The sides of a walking frame fold on upright hinges. We need the piece on each fixed hinge sleeve that a sprung bolt locks into.

- The sleeve is aluminium tube, 28.6 mm outside. The piece sits flush with its top end and must never turn on it.
- A catch rotates on top, around the same axis. Its steel bolt, 6 mm across, is 21 mm from the axis and reaches 4.5 mm below the top face.
- Opposite the bolt, at the same radius, a 5 mm stop pin reaches 3.5 mm down.
- Lock the side open, and again folded by 95 degrees. Travel must end at those two positions.
- A person leaning on the frame can put 25 Nm on the hinge.
- Painted with the frame, used indoors.
- 200 a year.

Everything this piece does happens in one plane, so I cut it flat: a ring of 4 mm 6061, 56 mm outside. Aluminium lets it be welded all round to the sleeve, which keeps it from ever turning. Its bore of 28.8 mm drops over the tube with 0.1 mm a side.

Two holes at 21 mm radius, 95 degrees apart, are the locked positions. I ream them to 6.1 mm, because any slack there is felt at the hands. The bolt passes right through the 4 mm and shows 0.5 mm below. It has only 0.05 mm a side, which a coat of paint can fill, and then the side would not lock. So the holes and the slot must be plugged before the frame is painted.

25 Nm at 21 mm is 1.2 kN. On 6 × 4 mm of hole wall that is 50 MPa, which the alloy still carries after welding has softened it. About 4 mm of metal stays outside each hole.

On the other side a curved slot, 5.2 mm wide, guides the stop pin. Its ends also lie 95 degrees apart, so the side stops where the bolt finds its hole.

CAD program (build123d, mm):

```python
"""Catch plate."""

import math
from build123d import *

def polar(radius, angle, centre=(0, 0)):
    return centre[0] + radius * math.cos(math.radians(angle)), centre[1] + radius * math.sin(math.radians(angle))


WAYS = {"+x": (1, 0, 0), "-x": (-1, 0, 0), "+y": (0, 1, 0), "-y": (0, -1, 0), "+z": (0, 0, 1), "-z": (0, 0, -1)}


def tangent(first, second):
    """The direction of the line from one circle (centre, radius; negative turns right) to the next."""
    (p, r), (q, s) = first, second
    return (q - p) / complex(math.sqrt(max(abs(q - p) ** 2 - (s - r) ** 2, 0)), s - r)


def outline(*corners):
    """A closed sketch through corners (u, v) or (u, v, radius)."""
    spots = [complex(c[0], c[1]) for c in corners]
    sense = math.copysign(1, sum((a.conjugate() * b).imag for a, b in zip(spots, spots[1:] + spots[:1])))
    rough, circles = [(s, sense * c[2] if len(c) == 4 else 0) for s, c in zip(spots, corners)], []
    for k, corner in enumerate(corners):
        radius = corner[2] if len(corner) > 2 else 0
        if len(corner) == 4 or not radius:
            circles.append(rough[k])
            continue
        a, b = tangent(rough[k - 1], rough[k]), tangent(rough[k], rough[(k + 1) % len(spots)])
        turn = math.atan2((b / a).imag, (b / a).real)
        radius = math.copysign(radius, turn)
        circles.append((spots[k] + a / abs(a) * radius * (1j - math.tan(turn / 2)), radius))
    lines = []
    for (p, r), (q, s) in zip(circles, circles[1:] + circles[:1]):
        way = tangent((p, r), (q, s))
        lines.append([(w.real, w.imag) for w in (p - 1j * way * r, q - 1j * way * s, way)])
    with BuildSketch() as sketch:
        with BuildLine():
            for (start, end, way), following in zip(lines, lines[1:] + lines[:1]):
                Line(start, end)
                if math.dist(end, following[0]) > 1e-6:
                    TangentArc(end, following[0], tangent=way)
        make_face()
    return sketch.sketch


def discs(d, *spots):
    with BuildSketch() as sketch:
        with Locations(*(spots or [(0, 0)])):
            Circle(d / 2)
    return sketch.sketch


def point(axis, level, u, v):
    return {"x": (level, u, v), "y": (u, level, v), "z": (u, v, level)}[axis[-1]]


def plane(axis, level):
    return {"x": Plane.YZ.offset(level), "y": Plane.XZ.offset(-level), "z": Plane.XY.offset(level)}[axis]


def facing(face, level, u=0, v=0):
    """A place on the face that looks this way, with its z pointing out."""
    return Plane(point(face, level, u, v), (0, 1, 0) if face[1] == "x" else (1, 0, 0), WAYS[face]).location


def pad(axis, start, end, sketch, mode=Mode.ADD, on=Location()):
    way = Vector(WAYS["+" + axis]) * (end - start)
    extrude(on * plane(axis, start).location * sketch, way.length, dir=(on * Pos(way)).position - on.position, mode=mode)


def pocket(axis, start, end, sketch, on=Location()):
    pad(axis, start, end, sketch, Mode.SUBTRACT, on)


def spin(profile, mode=Mode.ADD, places=(Location(),)):
    """Revolves a profile of (diameter, z) or (diameter, z, radius) about z, at each place."""
    solid = revolve(Plane.XZ * outline(*[(d / 2, *rest) for d, *rest in profile]), Axis.Z, mode=Mode.PRIVATE)
    add([place * solid for place in places], mode=mode)


def drill(face, level, spots, d, depth, sink=0, on=Location()):
    """Holes from the face that looks this way; sink is the diameter of a countersink or lead-in."""
    mouth = [(d, (d - sink) / 2), (sink, 0)] if sink else [(d, 0)]
    spin([(0, -depth), (d, -depth), *mouth, (0, 0)], Mode.SUBTRACT, [on * facing(face, level, *s) for s in spots])


def arc_band(centre, inner, outer, start, end):
    fan = [polar(2 * outer, start + (end - start) * k / 4, centre) for k in range(5)]
    return (discs(2 * outer, centre) - discs(2 * inner, centre)) & outline(centre, *fan)


FOLD = 95
SLEEVE_D = 28.6
BOLT_R = 21
BOLT_D = 6
CATCH_T = 4

with BuildPart() as p:
    pad("z", -CATCH_T, 0, discs(56) - discs(SLEEVE_D + 0.2))
    pocket("z", -CATCH_T, 0, arc_band((0, 0), BOLT_R - 2.6, BOLT_R + 2.6, -FOLD / 2, FOLD / 2) + discs(5.2, *[polar(BOLT_R, k * FOLD / 2) for k in (1, -1)]))
    drill("+z", 0, [polar(BOLT_R, 180 + k * FOLD / 2) for k in (1, -1)], BOLT_D + 0.1, CATCH_T)

result = p.part
```
